Each drive wheel of our robot slides up and down on two vertical 12 mm shafts, which are screwed to the bottom plate. Their upper ends need tying to the chassis wall, and the wheel's spring needs an upper seat.

Datum: the wall's outer face, midway between the shafts, at the height of their upper ends. The shafts stand 31.5 mm out and 46 mm to each side, with M6 threads in their ends. Ball bushes running on them set their exact spacing, so nothing up here may force them. The coil spring, 24 mm outside and 19 mm inside, stands midway between them and pushes up at datum height. Rubber rings, 26 mm across, end the travel round each shaft. Spring and rings together push up with at most 330 N.

The wall takes M5 screws 21.6 mm up, 75 mm to each side. The tyre's side is 55 mm out. Mopped floors below. 4,000 a year.

I make this an angle, laser-cut and bent from 3.42 mm S235 and zinc-plated against the damp. One leg lies on the wall, the other over the shafts' ends. It is 170 mm long, 10 mm past each wall screw.

If the shafts pulled nothing back, 330 N at 31.5 mm would bend it with 10.4 N m. Over 170 x 3.42 mm that is 31 MPa, so strength is no issue and the thickness buys stiffness.

The shafts' holes are 7 mm for M6 screws. Each shaft can settle half a millimetre any way before it is clamped, so the bushes set the spacing and the slide runs free. Between them a pressed M5 nut holds a round spacer, which keeps the spring's end in place.

The outer leg ends 46.5 mm from the wall, 8.5 mm short of the tyre, and still covers the rubber rings. Its two outer corners are cut off, for nothing bears there.

CAD program (CadQuery, mm):

```python
"""Guide bracket. Ties the shafts' upper ends to the side wall, and seats the spring.

The origin is on the floor at the robot's middle, with x outward and z up; the brief's datum is at (96, 0, 168.42).
"""

import cadquery as cq

PLATE_T = 3.42
CLEAR = {3: 3.4, 4: 4.5, 5: 5.5, 6: 6.6, 8: 9}  # clearance holes for metric screws
CLINCH_HOLE = {3: 4.2, 4: 5.4, 5: 6.4, 6: 8.75}
SIDES = (1, -1)
CASTOR_H = 79  # height from the floor to the face that seats on the product
PLATE_Z = CASTOR_H
PLATE_TOP = PLATE_Z + PLATE_T
WALL_X = 96
SHELF_SCREW_Y = 75
SHELF_SCREW_Z = 190
GUIDE_X = 127.5
GUIDE_Y = 46
GUIDE_L = 86
GUIDE_TOP = PLATE_TOP + GUIDE_L
BUFFER_D = 26

half, tip = SHELF_SCREW_Y + 10, GUIDE_X + BUFFER_D / 2 + 2

# The bent sheet, with an inner bend radius of one thickness
bracket = (
    cq.Workplane("XZ")
    .moveTo(WALL_X, SHELF_SCREW_Z + 9)
    .lineTo(WALL_X, GUIDE_TOP + 2 * PLATE_T)
    .tangentArcPoint((2 * PLATE_T, -2 * PLATE_T))
    .lineTo(tip, GUIDE_TOP)
    .lineTo(tip, GUIDE_TOP + PLATE_T)
    .lineTo(WALL_X + 2 * PLATE_T, GUIDE_TOP + PLATE_T)
    .tangentArcPoint((-PLATE_T, PLATE_T))
    .lineTo(WALL_X + PLATE_T, SHELF_SCREW_Z + 9)
    .close()
    .extrude(half, both=True)
)

flange = cq.Workplane("XY", origin=(0, 0, GUIDE_TOP + PLATE_T))
wall = cq.Workplane("YZ", origin=(WALL_X + PLATE_T, 0, 0))

for s in SIDES:
    bracket = (
        bracket.copyWorkplane(flange)
        .polyline([(WALL_X + 12, s * half), (tip, s * (GUIDE_Y + BUFFER_D / 2)), (tip, s * half)])
        .close()
        .cutBlind(-2 * PLATE_T)
    )

bracket = (
    bracket.copyWorkplane(flange)
    .pushPoints([(GUIDE_X, s * GUIDE_Y) for s in SIDES])
    .hole(7)  # room for the shafts to find their line
    .copyWorkplane(flange)
    .pushPoints([(GUIDE_X, 0)])
    .hole(CLINCH_HOLE[5])
    .copyWorkplane(wall)
    .pushPoints([(s * SHELF_SCREW_Y, SHELF_SCREW_Z) for s in SIDES])
    .hole(CLEAR[5])
)

result = bracket
```
